A 203 mm wheel runs on eight free rollers, whose axes pass 79 mm from the axle at 45 degrees to it. The tread is the part of a roller that meets the floor, and the wheel should roll without bumps as one roller hands over to the next. It sits on a steel core 100 mm long: 26 mm across over the last 6 mm at each end, widening evenly to 33 mm over the middle 32 mm. Four grooves, 4.15 mm wide and at least 1 mm deep, run round the core, starting 8 and 30 mm either side of the middle. The wheel's pockets leave a radius of 23 mm near the middle and 17.5 mm at the ends. Floors are hard, dry and indoors. One roller may carry 1,500 N, with shocks of 2,900 N, and the floor also pushes along its axis. Yearly need: 960.

For a round wheel the tread must be a barrel. Its middle radius is 101.5 - 79 = 22.5 mm, and an arc of 180 mm radius takes it down to 15.4 mm at the ends. The next roller takes over after half of the 45 degree pitch. Contact then lies 180 x sin 45° x sin 22.5° = 48.7 mm from the middle, still on the arc and short of the 0.6 mm rounded lip. Across the handover the wheel's radius falls by less than 0.2 mm.

The tread is polyurethane, moulded straight on to the primed core. It fills the four grooves, so thrust along the axis meets steel flanks as well as the bond. The wall is 6 mm at the waist and 2.4 mm at the ends. The mould parts at the waist: both halves then draw off a shape that narrows from there toward its ends, and the gate feeds the thick middle. Parting line and gate lie on the running surface, so flash and gate stub must be trimmed flush, or the wheel bumps on them.

The part in build123d (millimetres):

```python
"""Roller tread."""

from collections import namedtuple
from functools import cache
from build123d import *

LEAD_IN = 0.5
CUT = Mode.SUBTRACT


def polygon(corners):
    """An outline through (x, y) or (x, y, radius)."""
    points = [c[:2] for c in corners]
    turn = sum(a[0] * b[1] - a[1] * b[0] for a, b in zip(points, points[1:] + points[:1]))
    with BuildSketch() as outline:
        Polygon(*(points if turn > 0 else points[::-1]), align=None)
        for x, y, radius in (c for c in corners if len(c) == 3):
            fillet(outline.vertices().sort_by_distance((x, y, 0))[0], radius)
    return outline.sketch


def turned(profile, mode=Mode.ADD):
    """Revolves (radius, z) corners about Z."""
    revolve((Plane.XZ.location * polygon(profile)).faces(), Axis.Z, mode=mode)


Bearing = namedtuple("Bearing", "bore od width press grams name")  # press: interference of the outer ring
BEARINGS = {
    "Shoulder": Bearing(90, 115, 13, 0.04, 280, "ball bearing 61818-2RS, 90 x 115 x 13"),
    "Elbow": Bearing(55, 72, 9, 0.03, 83, "ball bearing 61811-2RS, 55 x 72 x 9"),
    "Bend": Bearing(30, 42, 7, 0.02, 26, "ball bearing 61806-2RS, 30 x 42 x 7"),
    "Roller": Bearing(8, 22, 11, 0.01, 20, "double-row angular contact ball bearing 30/8-2RS, 8 x 22 x 11, static rating 2.6 kN"),
}
WHEEL_D = 203
AXLE_Z = WHEEL_D / 2
ROLLER_ORBIT = 79
ROLLER_HALF, TREAD_END_R, TREAD_LIP = 50, 15.4, 0.6  # the tread's arc keeps the wheel's outline round, and runs on past the point where the next roller takes over
CORE_END_D, CORE_D, CORE_BORE, CORE_SLOPE = 26, 33, 13, (44, 16)
KEY_GROOVES, KEY_GROOVE_W = [(15.3, 8), (13.2, 30)], 4.15  # (radius of the floor, near flank): the tread is bonded to the core, and keyed in these against the thrust
CORE_RELIEF = 18  # keeps the seat's shoulder off the seal
CORE_SKIN = [(CORE_END_D / 2, ROLLER_HALF), (CORE_END_D / 2, CORE_SLOPE[0]), (CORE_D / 2, CORE_SLOPE[1])]
CORE_SEAT_R = (BEARINGS["Roller"].od - BEARINGS["Roller"].press) / 2
CORE_SHOULDER = ROLLER_HALF - BEARINGS["Roller"].width - 0.1  # the spacer sets the bearings apart, so no clamp load passes the balls
CORE_SEAT = [(CORE_SEAT_R + LEAD_IN, ROLLER_HALF), (CORE_SEAT_R, ROLLER_HALF - LEAD_IN), (CORE_SEAT_R, CORE_SHOULDER), (CORE_RELIEF / 2, CORE_SHOULDER), (CORE_RELIEF / 2, CORE_SHOULDER - 1)]


@cache
def make_roller_core():
    half = [(CORE_BORE / 2, CORE_SEAT[-1][1]), *CORE_SEAT[::-1], *CORE_SKIN]
    with BuildPart() as core:
        turned(half + [(x, -z) for x, z in half[::-1]])
        for r, near in KEY_GROOVES:
            for end in (-1, 1):
                turned([(r, end * near), (CORE_D, end * near), (CORE_D, end * (near + KEY_GROOVE_W)), (r, end * (near + KEY_GROOVE_W))], CUT)
    return core.part


@cache
def make_roller_tread():
    top, bottom = (TREAD_END_R, ROLLER_HALF), (TREAD_END_R, -ROLLER_HALF)
    with BuildPart() as tread:
        with BuildSketch(Plane.XZ) as profile:
            with BuildLine():
                Polyline(top, (CORE_END_D / 2, ROLLER_HALF), (CORE_END_D / 2, -ROLLER_HALF), bottom)
                ThreePointArc(bottom, (AXLE_Z - ROLLER_ORBIT, 0), top)
            make_face()
            fillet(profile.vertices().group_by(Axis.X)[-1], TREAD_LIP)
        revolve(axis=Axis.Z)
        add(make_roller_core(), mode=CUT)
    return tread.part


result = make_roller_tread()
```
